This upright shaft joins a wheel's leg to its steering drive and swings 95 degrees either way. Heights run from the leg's seat, a 64.1 mm recess with six M6 screws from below on a 50 mm circle. Above it sit a 42 mm lip seal (10 to 17), a 30 × 55 × 17 tapered bearing (17.5 to 34.5) and a 25 × 47 × 15 one (39.5 to 54.5), back to back, their play to be set from above. The drive ends in a 14 mm spigot, from 83.5 down to 73, with a 6 mm side pin at 78.5; a clamp collar of 20 mm bore, 72 to 82, must grip it without play for 24 N m. A 6 mm cable with a 13 mm plug already on each end comes up from the leg and leaves sideways at 62 to 71. A PTFE liner, 16 mm outside and 14 inside, sits in the bore from 4.5 to 62.5 and keeps the cable off the steel. The housing has end stops at 33.5 to 37 mm radius, 5 up. A kerb pushes the wheel with 2.8 kN, 142 below the seat. Rain reaches the foot; 200 a year.

At the lower bearing the kerb load bends the shaft with about 2.8 kN × 164 mm = 459 N m. A 30 mm seat with a 16 mm bore then sees 188 MPa. Stainless 420 is turned, hardened and ground on its seats: it stands the load, the rain and the seal's lip.

The foot is a 64 mm flange, 9 mm thick, with six threads for the leg and a radial hole for a stop pin. Diameters fall from 42 to 30 to 25, so the shaft slides up through seal and bearings. An M25 × 1.5 thread above them takes a lock nut that sets their play.

Since the cable has its plugs, it can't be threaded through a closed end. A 6.2 mm slit down one side of the top lets it drop in, and a notch 9 mm high gives it room through the swing. The same slit takes the spigot's pin, and lets the collar close the top on the spigot. The notch leaves a back only 3.5 mm thick at its thinnest to carry the steering torque, another reason for hardened steel.

CAD program (CadQuery, mm):

```python
"""Steering shaft. The cable drops through the slit into a notch that clears it through the whole swing.
A collar then draws the slit end shut on the drive's spigot. Here z runs from the floor: the leg's seat is at 267.5."""

import math
import cadquery as cq

G6 = -0.01
LEAD = 0.5  # lead-in chamfer
ARM_Z, ARM_T, ARM_RECESS = 255, 14, 1.5
FLANGE_R, FLANGE_SCREW_R, SHAFT_BORE, SHAFT_LINER_Z = 32, 25, 16, (272, 330)
LOWER_BEARING = (30, 55, 17, 13)
UPPER_BEARING = (25, 47, 15, 11.5)
STEERING_SEAL, SEAL_Z, LOWER_BEARING_Z, UPPER_BEARING_Z = (42, 65, 7), 277.5, 285, 307
CUP_SEAT_Z, NUT_Z = LOWER_BEARING_Z + LOWER_BEARING[2], UPPER_BEARING_Z + UPPER_BEARING[2]
SHAFT_SEATS = [(STEERING_SEAL[0], SEAL_Z - 1, LOWER_BEARING_Z - LEAD), (LOWER_BEARING[0] + G6, LOWER_BEARING_Z, CUP_SEAT_Z + 1),
               (UPPER_BEARING[0] + G6, UPPER_BEARING_Z - 1, NUT_Z - 1)]  # diameter, from, to
SHAFT_NECK = 23
SHAFT_TOP = 350
NOTCH_Z, NOTCH_FACE, SLIT_W = (329.5, 338.5), -5.5, 6.2
CLAMP = (20, 40, 10)
CLAMP_Z = 339.5
DISC_SPIGOT = (14, 10.5)
STOP_PIN = (5, 14)
STOP_Z = 272.5
STOP_ROOT = 22.5


def steering_shaft_blank():
    """Slides up through the seal and both bearings' cones, whose play a nut takes up; bored through for the wheel's cable."""
    foot, bore, (seal, lower, upper) = ARM_Z + ARM_T - ARM_RECESS, SHAFT_BORE / 2, (d / 2 for d, _, _ in SHAFT_SEATS)
    neck, sleeve, socket, step = SHAFT_NECK / 2, CLAMP[0] / 2 - 0.02, DISC_SPIGOT[0] / 2, SHAFT_LINER_Z[1]
    profile = [(bore + 4.5, foot), (FLANGE_R - LEAD, foot), (FLANGE_R, foot + LEAD), (FLANGE_R, SEAL_Z - 1), (seal, SEAL_Z - 1),
               (seal, LOWER_BEARING_Z - LEAD), (seal - LEAD, LOWER_BEARING_Z), (lower, LOWER_BEARING_Z), (lower, SHAFT_SEATS[1][2]),
               (upper, SHAFT_SEATS[2][1]), (upper, NOTCH_Z[0] - 1), (neck, NOTCH_Z[0]), (neck, CLAMP_Z), (sleeve, CLAMP_Z),
               (sleeve, SHAFT_TOP - LEAD), (sleeve - LEAD, SHAFT_TOP), (socket + LEAD, SHAFT_TOP), (socket, SHAFT_TOP - LEAD),
               (socket, step + (bore - socket) * math.tan(math.radians(20))), (bore, step), (bore, foot + 4.5)]
    return cq.Workplane("XZ").polyline(profile).close().revolve(360, (0, 0), (0, 1))


notch = (
    cq.Workplane("XY", origin=(0, NOTCH_FACE, NOTCH_Z[0]))
    .box(30, 15 - NOTCH_FACE, NOTCH_Z[1] - NOTCH_Z[0], centered=(True, False, False))
)
slit = (
    cq.Workplane("XY", origin=(0, 0, NOTCH_Z[1]))
    .box(SLIT_W, 15, SHAFT_TOP - NOTCH_Z[1], centered=(True, False, False))
)
flange_screws = (
    cq.Workplane("XY", origin=(0, 0, ARM_Z))
    .polarArray(FLANGE_SCREW_R, 0, 360, 6)
    .circle(6 / 2)
    .extrude(SEAL_Z - 1 - ARM_Z)
)
stop_hole = (
    cq.Workplane("XZ", origin=(0, FLANGE_R, STOP_Z))
    .circle(STOP_PIN[0] / 2)
    .extrude(FLANGE_R - STOP_ROOT)
)

result = steering_shaft_blank().cut(notch).cut(slit).cut(flange_screws).cut(stop_hole)
```
